Each rotor motor of a small drone stands in an open-topped pod and must be kept from climbing out. Datum: the motor's axis at floor level; angles run from the pod's widest spoke; sizes in mm.

- Motor: 7 across, top at z 20.2, with a 2.5 nose 0.5 high and a 1 mm shaft. It sheds about 1.6 W.
- Pod: radius 4.7 up to a shoulder at z 16.5, then a spigot of radius 4.35 that narrows to 4.32 at z 18.2 and to 4.15 at its top, z 18.4.
- Three barbs on the pod at 60°, 180° and 300°: 2.7 wide, radius 5.75 from z 14.9 to 15.45, undersides at 45°, tops sloping in to the pod at its shoulder.
- Spokes leave the pod at 0°, 120° and 240°, tops at z 15.6.
- Propeller hub: turns above z 21.4.
- Load: up to 0.24 N of thrust, plus crash knocks. The motor must not rattle, although lengths scatter by about 0.17.
- It comes off for repair.
- 800,000 a year.

A cap that only reached the barbs would rattle on a short motor, so this one pulls itself down. Three U-shaped loops pass over the barbs, and each bends out by 0.55 mm on the way. Their bars slope at 45° like the barbs' undersides and stay bent by 0.25 mm, which draws the cap onto the can. They click in 0.3 mm before the cap seats, which covers the scatter in length.

PP stands such bending and repeated removal. Injection moulding forms the loops without slides, since the mould reaches between their legs from above. The skirt is cut away behind each loop so that the legs can spring, and it stops 0.2 mm above the pod's shoulder, so the cap seats on the motor alone.

The top is 0.8 mm thick and leaves 0.4 mm under the hub. Its 4.4 mm hole clears the motor's nose. Three windows 3 mm wide let heat out beside the can.

The part in build123d (millimetres):

```python
"""Motor cap."""

import functools
import math
from build123d import *

THIN = 0.8  # PP mouldings
DRAFT, SHUT_OFF = 1, 3  # degrees: of walls, and of edges along which the halves of a mould shut on each other
RUN = 0.15
MOTOR_D = 7
MOTOR_TOP = 20.2
POD_SPIGOT = 4.35
POD_TOP = 18.4
SPOKE_TURNS, BARB_TURNS = (0, 120, 240), (60, 180, 300)  # from the wide spoke
BARB, BARB_WIDE, BARB_CREST = 5.75, 2.7, (14.9, 15.45)
CAP, CAP_SKIRT, CAP_HOLE = 5.2, 16.7, 4.4
CAP_BORE = [(MOTOR_D / 2 + 0.02, MOTOR_TOP), (MOTOR_D / 2 + 0.02, POD_TOP + 0.9), (POD_SPIGOT - 0.07, POD_TOP + 0.05), (POD_SPIGOT - 0.02, CAP_SKIRT)]
CAP_WINDOW, CAP_SILL = 3.0, 18.6
LOOP, LOOP_WIDE, LOOP_WINDOW, LOOP_BAR, LOOP_TOP = 5.95, 4.7, BARB_WIDE + 2 * RUN, 1.0, 19.6
LOOP_PRELOAD = 0.25  # a loop stays bent out by this much on its barb's 45 degree underside, and so draws the cap down on the can
BAR_SLOPE = 0.3  # the bar's catch slopes as the barb does; it clicks in 0.3 before the cap seats
BAR_TOP = BARB_CREST[0] - (BARB - CAP - LOOP_PRELOAD) + BAR_SLOPE
CATCH = BAR_TOP - BAR_SLOPE
CAP_LEAN = math.tan(math.radians(SHUT_OFF))  # skirt and loops lean in from the catch up to the pod's top
CAP_HEM, CAP_NECK = (CAP - (z - CATCH) * CAP_LEAN for z in (CAP_SKIRT, POD_TOP))
HANGING = (Align.CENTER, Align.CENTER, Align.MAX)


def slab(x, y, z):
    """A block between two x, two y and two z."""
    return Solid.make_box(x[1] - x[0], y[1] - y[0], z[1] - z[0], Plane((x[0], y[0], z[0])))


@functools.cache
def make_motor_cap():
    top, bar = MOTOR_TOP + THIN, BAR_TOP - LOOP_BAR
    with BuildPart() as loop:
        with BuildSketch(Plane.XZ):
            Polygon([(CAP + 0.3, bar), (LOOP, bar), (LOOP - CAP + CAP_NECK, LOOP_TOP - 1), (CAP_NECK - 0.3, LOOP_TOP + 0.3), (CAP_NECK - 0.3, POD_TOP), (CAP_NECK, POD_TOP),
                     (CAP, CATCH), (CAP, bar + 0.3)], align=None)
        revolve(axis=Axis.Z)
        with BuildSketch(Plane.YZ) as outline:
            with Locations((0, bar)):
                Trapezoid(LOOP_WIDE, 8, 90 - DRAFT, align=(Align.CENTER, Align.MIN))
            fillet(outline.vertices().group_by(Axis.Y)[0], 0.7)
            with Locations((0, bar + LOOP_BAR)):
                Trapezoid(LOOP_WINDOW, 8, 90.6, align=(Align.CENTER, Align.MIN), mode=Mode.SUBTRACT)
        extrude(amount=LOOP + 1, mode=Mode.INTERSECT)
        with BuildPart(mode=Mode.SUBTRACT):  # the sloping catch
            with Locations((0, 0, BAR_TOP)):
                Cone(CAP - BAR_SLOPE, CAP + BAR_SLOPE, 2 * BAR_SLOPE, align=HANGING)
            Box(2 * LOOP, LOOP_WINDOW, 2 * POD_TOP, mode=Mode.INTERSECT)
    with BuildPart() as cap:
        with BuildSketch(Plane.XZ) as wall:
            Polygon([(CAP_HOLE / 2, MOTOR_TOP), *CAP_BORE, (CAP_HEM, CAP_SKIRT), (CAP_NECK, POD_TOP), (CAP_NECK - 0.07, top), (CAP_HOLE / 2, top)], align=None)
            fillet(wall.vertices().group_by(Axis.Y)[-1].sort_by(Axis.X)[-1], 0.4)
        revolve(axis=Axis.Z)
        with PolarLocations(0, len(BARB_TURNS), BARB_TURNS[0]):  # the skirt is cut away behind each loop, so that its legs can spring
            add(slab((0, LOOP), (-LOOP_WIDE / 2 - 0.2, LOOP_WIDE / 2 + 0.2), (CAP_SKIRT, POD_TOP)), mode=Mode.SUBTRACT)
            add(loop.part)
        for turn in SPOKE_TURNS:  # cooling windows
            with BuildSketch(Plane.YZ.rotated((0, 0, turn)).offset(MOTOR_D / 2 - 0.1)) as window:
                with Locations((0, CAP_SILL)):
                    Trapezoid(CAP_WINDOW, 4, 90 + DRAFT, align=(Align.CENTER, Align.MIN))
                fillet(window.vertices().group_by(Axis.Y)[0], 0.8)
            extrude(amount=2, mode=Mode.SUBTRACT)
    return cap.part


result = make_motor_cap()
```
